- Drives the output gear of a mini servo, the most heavily loaded mesh in it.
- Datum: its axis, with depths measured down from the gear's upper thrust end.
- Output gear: tempered steel, 31 teeth, module 0.4, 20 degrees, shift -0.35, at 8.55 mm centres, from depth 2.45 to 5.6. The reduction should be close to 2.8.
- It carries a steel wheel 1.9 thick with a reamed Ø4.5 bore, fitted from the top and starting at depth 0.15.
- At depth 5.25 it stands on the Ø1.85 end of another gear, which turns faster on the same fixed Ø1.2 pin.
- A Ø6.8 bell turns 6.45 mm away, below depth 2.45.
- Stall: 0.17 N m in, 73 N at the teeth; about 235 rpm; greased.
- Volume: 50,000 a year.

Eleven teeth give 31 / 11 = 2.82. The plain centres for 42 teeth at module 0.4 are 8.4 mm, and I have 8.55 mm. The two profile shifts must therefore add up to 0.4, and with -0.35 on the wheel the pinion gets +0.75. That also makes its teeth thick at the root, where 73 N bends them. With the tips trimmed by 0.15 module it measures 5.68 mm and clears the bell by 6.45 - 2.84 - 3.4 = 0.21 mm.

The material is 42CrMo4, hardened after turning, broaching and hobbing, because the pinion's teeth meet nearly three times as often as the wheel's.

The teeth run on through a 4.525 mm stub, whose stumps are pressed into the 4.5 mm bore. On top, a plain ring of 1.85 mm stands 0.15 mm above the wheel and takes the thrust. The lower end needs no such ring: the metal inside the tooth roots is 4 mm across and covers the Ø1.85 face that it stands on.

CAD program (build123d, mm):

```python
"""Third pinion, drawn upside down: z = 0 is its upper thrust end, and z is the depth below it."""

import math
from typing import NamedTuple
from build123d import *

class Teeth(NamedTuple):
    """Involute teeth. shift and trim, by which the tips are turned down, are in modules; backlash is taken off the tooth's thickness."""

    module: float
    count: int
    shift: float
    backlash: float
    trim: float = 0
    pressure_angle: float = 20

    @property
    def pitch_r(self):
        return self.module * self.count / 2

    @property
    def tip_r(self):
        return self.pitch_r + self.module * (1 + self.shift - self.trim)

    @property
    def root_r(self):
        return self.pitch_r - self.module * (1.25 - self.shift)


LAST_MODULE = 0.4
PINION_3 = Teeth(LAST_MODULE, 11, 0.75, 0.01, 0.15)
GEAR_BORE_D = 1.23  # broached; pressing the wheel on closes it by 0.013 at most
GEAR_GAP = 0.4
PRESS = 0.025  # a pinion's toothed stub is this much over its wheel's reamed bore
EDGE = 0.1  # chamfer of the small gears
HUB_D, HUB_PROUD = 1.85, 0.15  # a pinion's plain ends are the thrust faces
WHEEL_1_T = 0.7
WHEEL_2_T = 0.8
BELL_ROOF_T = 1.2
WHEEL_3_T, WHEEL_3_BORE_D = 1.9, 4.5
GEAR_1_Z = 18
TURRET_Z = 21.9
WHEEL_2_Z = GEAR_1_Z + HUB_PROUD + WHEEL_1_T + GEAR_GAP
GEAR_3_Z = WHEEL_2_Z + WHEEL_2_T + GEAR_GAP
WHEEL_2_TOP_Z = TURRET_Z + HUB_PROUD + BELL_ROOF_T
WHEEL_3_Z = WHEEL_2_TOP_Z + GEAR_GAP
GEAR_TOP_Z = WHEEL_3_Z + WHEEL_3_T + HUB_PROUD
PINION_3_L = GEAR_TOP_Z - GEAR_3_Z
ON_BASE = (Align.CENTER, Align.CENTER, Align.MIN)


def polar(radius, degrees):
    return radius * math.cos(math.radians(degrees)), radius * math.sin(math.radians(degrees))


def gear_outline(teeth, tip_r=None):
    """All teeth of a gear, the first one centred on +x."""
    tip_r, pressure = tip_r or teeth.tip_r, math.radians(teeth.pressure_angle)
    base_r = teeth.pitch_r * math.cos(pressure)
    thickness = teeth.module * (math.pi / 2 + 2 * teeth.shift * math.tan(pressure)) - teeth.backlash

    def half_tooth(r):
        roll = math.acos(min(base_r / r, 1))
        return math.degrees(thickness / (2 * teeth.pitch_r) + math.tan(pressure) - pressure - math.tan(roll) + roll)

    foot_r = max(base_r, teeth.root_r)
    radii = [foot_r + (tip_r - foot_r) * f for f in (0, 0.15, 0.4, 0.7, 1)]
    step, foot, tip = 360 / teeth.count, half_tooth(foot_r), half_tooth(tip_r)
    with BuildSketch() as outline:
        with BuildLine():
            for middle in (k * step for k in range(teeth.count)):
                for side in (-1, 1):
                    Spline(*[polar(r, middle + side * half_tooth(r)) for r in radii])
                    if foot_r > teeth.root_r:
                        Line(polar(teeth.root_r, middle + side * foot), polar(foot_r, middle + side * foot))
                CenterArc((0, 0), tip_r, middle - tip, 2 * tip)
                CenterArc((0, 0), teeth.root_r, middle + foot, step - 2 * foot)
        make_face()
    return outline.sketch


def turned(*points):
    """A half section (radius, z), to be revolved about z."""
    with BuildSketch(Plane.XZ) as half:
        Polygon(*points, align=None)
    return half.sketch


def pinion_profile(teeth, length, stub_d=0.0, wheel_t=0.0):
    """A pinion blank's outside from z = 0 up: a plain end, the stub that is pressed into the wheel, and the teeth."""
    end = [(teeth.tip_r, length - EDGE), (teeth.tip_r - EDGE, length)]
    if not stub_d:
        return [(teeth.tip_r - EDGE, 0), (teeth.tip_r, EDGE), *end]
    hub_r, stub_r, shoulder = HUB_D / 2, (stub_d + PRESS) / 2, HUB_PROUD + wheel_t
    return [(hub_r, 0), (hub_r, HUB_PROUD), (stub_r - EDGE / 2, HUB_PROUD), (stub_r, HUB_PROUD + EDGE), (stub_r, shoulder), (teeth.tip_r, shoulder), *end]


PINION_3_PROFILE = pinion_profile(PINION_3, PINION_3_L, WHEEL_3_BORE_D, WHEEL_3_T)
teeth = PINION_3
bore_d = GEAR_BORE_D
profile = PINION_3_PROFILE
hub_l = 0.0

length = profile[-1][1]
with BuildPart() as blank:
    revolve(turned((0, 0), *profile, (0, length)))
    with BuildSketch():
        Circle(teeth.tip_r + 1)
        add(gear_outline(teeth, teeth.tip_r + 0.01), mode=Mode.SUBTRACT)
    extrude(amount=length, mode=Mode.SUBTRACT)
    if hub_l:
        with Locations((0, 0, length)):
            Cylinder(HUB_D / 2, hub_l, align=ON_BASE)
    Hole(bore_d / 2)

result = blank.part
```
